This screw cap clamps a PTFE port body on a GL 45 laboratory bottle. The body must turn freely in the slack cap and stay captive off the bottle. Heights are from the body's flange top, up positive.

- Flange: 41.5 mm across, entering from below; the cap presses on its top with up to 450 N.
- Boss: 33.6 mm, growing 0.43 mm by 121 °C, when it must still turn.
- Bead: leaves the boss at +3.1 and widens at 45° to 35 mm. It is pressed through the cap once, chilled. End play 0.5 mm.
- Three necks, 13.8 mm across, at 120° on a 23.5 mm circle, also pass through from below.
- Bottle: cap thread 45.3 x 4 mm, crest 42.6 mm; glass rim at −5.6, shoulder at −29.6.
- Hand torque to 2.5 N m; 60 mm across at most.
- Steam at 121 °C, dry heat at 200 °C, solvent splashes.
- 3,000 a year.

Steam, solvents and 200 °C point to PPS with 40% glass. At 3,000 a year, injection moulding forms the grip and thread together.

The opening is 34 mm. That leaves 0.4 mm of play on the boss, or about 0.05 mm at 121 °C, and 0.5 mm of overlap a side under the bead. A funnel, 35.2 mm at its mouth, leads the bead in. A 0.2 mm seat at the top centres it. The rim is 3 mm thick, which gives the 0.5 mm end play.

Three notches clear the necks by 0.7 mm. A plain opening that wide would leave far less rim on the flange.

The thread zone is 15.5 mm long, drawn plain at 45.3 mm, below a 42.6 mm socket that clears the flange. The skirt ends 5.1 mm above the shoulder.

Twenty-four flutes, 1.2 mm deep, give grip: 2.5 N m needs about 48 N on each side. About 1.9 mm of wall remains behind them. Flutes and notches widen upward by 1° for release.

The model, in CadQuery:

```python
"""Cap. Z = 0 is the skirt's foot, up positive; screwed down, the body's flange top is at Z = 24.5 (CEILING)."""

from math import radians, tan
import cadquery as cq

CAP_H, DRAFT = 27.5, 1
BAND_D, BAND_H, BAND_ROUND = 54, 6, 0.4
GRIP_D, GRIP_ROUND = 52, 1                          # over the crests, where they stand on the band
FLUTES, FLUTE_R, FLUTE_DEPTH, SCOOP_ROUND = 24, 5.5, 1.2, 0.4
MARK_D, MARK_DEPTH, MARK_Z = 1.8, 0.2, 11           # left by the mould's side pin, which vents the weld line, and not by the gate
OPENING_D, NOTCH_PLAY = 34, 0.7                     # three notches let the necks through
RIM_T, RIM_SEAT = 3, 0.2                            # the rim bears on the flange, and its seat centres the hanging body
RIM_LEAD_W, RIM_LEAD_H = 0.6, 1.8                   # a funnel for the bead, wider than the bead at its mouth
GL45_D = 45.3
GL45_FROM = 5
GL45_TO = 20.5
ENTRY_D, ENTRY_LEAD = 46.5, 0.6                     # plain mouth that finds the bottle's neck
SOCKET_D, SOCKET_ROUND = 42.6, 0.6                  # the thread's crest diameter, carried on round the flange
NECKS = 3
NECK_CIRCLE = 23.5
GL14_D = 13.8
CEILING = CAP_H - RIM_T
SLOPE = tan(radians(DRAFT))


def make_scoop(radius, floor):
    """What one flute or notch takes from the cap: it widens with the draft, and is rounded at foot and top."""
    foot, top = (radius, floor), (radius + (CAP_H - floor) * SLOPE, CAP_H - SCOOP_ROUND)
    flare = (top[0] + SCOOP_ROUND, CAP_H + SCOOP_ROUND / 4)
    return (
        cq.Workplane("XZ")
        .moveTo(0, floor)
        .lineTo(*foot)
        .lineTo(*top)
        .tangentArcPoint(flare, relative=False)
        .lineTo(0, flare[1])
        .close()
        .revolve(360, (0, 0, 0), (0, 1, 0))
        .faces("<Z").edges().fillet(SCOOP_ROUND)
    )


band_top = (BAND_D / 2 - BAND_H * SLOPE, BAND_H)
grip_top = (GRIP_D / 2 - (CAP_H - BAND_H) * SLOPE, CAP_H)
socket_top = (SOCKET_D / 2, CEILING)
opening, valley = OPENING_D / 2, GRIP_D / 2 - FLUTE_DEPTH
flute, notch = make_scoop(FLUTE_R, BAND_H), make_scoop(GL14_D / 2 + NOTCH_PLAY, CEILING - 1)

cap = (
    cq.Workplane("XZ")
    .polyline([
        (ENTRY_D / 2 + GL45_FROM * SLOPE, 0), (BAND_D / 2, 0), band_top, (GRIP_D / 2, BAND_H), grip_top,
        (opening + RIM_SEAT, CAP_H), (opening, CAP_H - RIM_SEAT), (opening, CEILING + RIM_LEAD_H),
        (opening + RIM_LEAD_W, CEILING), socket_top, (SOCKET_D / 2 + (CEILING - GL45_TO) * SLOPE, GL45_TO + ENTRY_LEAD),
        (GL45_D / 2, GL45_TO), (GL45_D / 2, GL45_FROM), (ENTRY_D / 2, GL45_FROM - ENTRY_LEAD),
    ])
    .close()
    .revolve(360, (0, 0, 0), (0, 1, 0))
    .faces(">Z").edges(cq.selectors.RadiusNthSelector(-1)).fillet(GRIP_ROUND)
    .edges("%CIRCLE").filter(lambda e: abs(e.radius() - socket_top[0]) < 0.01).fillet(SOCKET_ROUND)
)

flutes = (
    cq.Workplane("XY")
    .polarArray(valley + FLUTE_R, 0, 360, FLUTES)
    .eachpoint(lambda loc: flute.val().moved(loc))
)
cap = cap.cut(flutes)
cap = cap.edges("%CIRCLE").filter(lambda e: e.radius() > band_top[0] - BAND_ROUND).fillet(BAND_ROUND)

notches = (
    cq.Workplane("XY")
    .polarArray(NECK_CIRCLE / 2, 0, 360, NECKS)
    .eachpoint(lambda loc: notch.val().moved(loc))
)
cap = cap.cut(notches)

mark_floor = valley - (MARK_Z - BAND_H) * SLOPE - MARK_DEPTH
mark = cq.Workplane("YZ", origin=(-mark_floor, 0, MARK_Z)).circle(MARK_D / 2).extrude(-FLUTE_DEPTH)

result = cap.cut(mark)
```
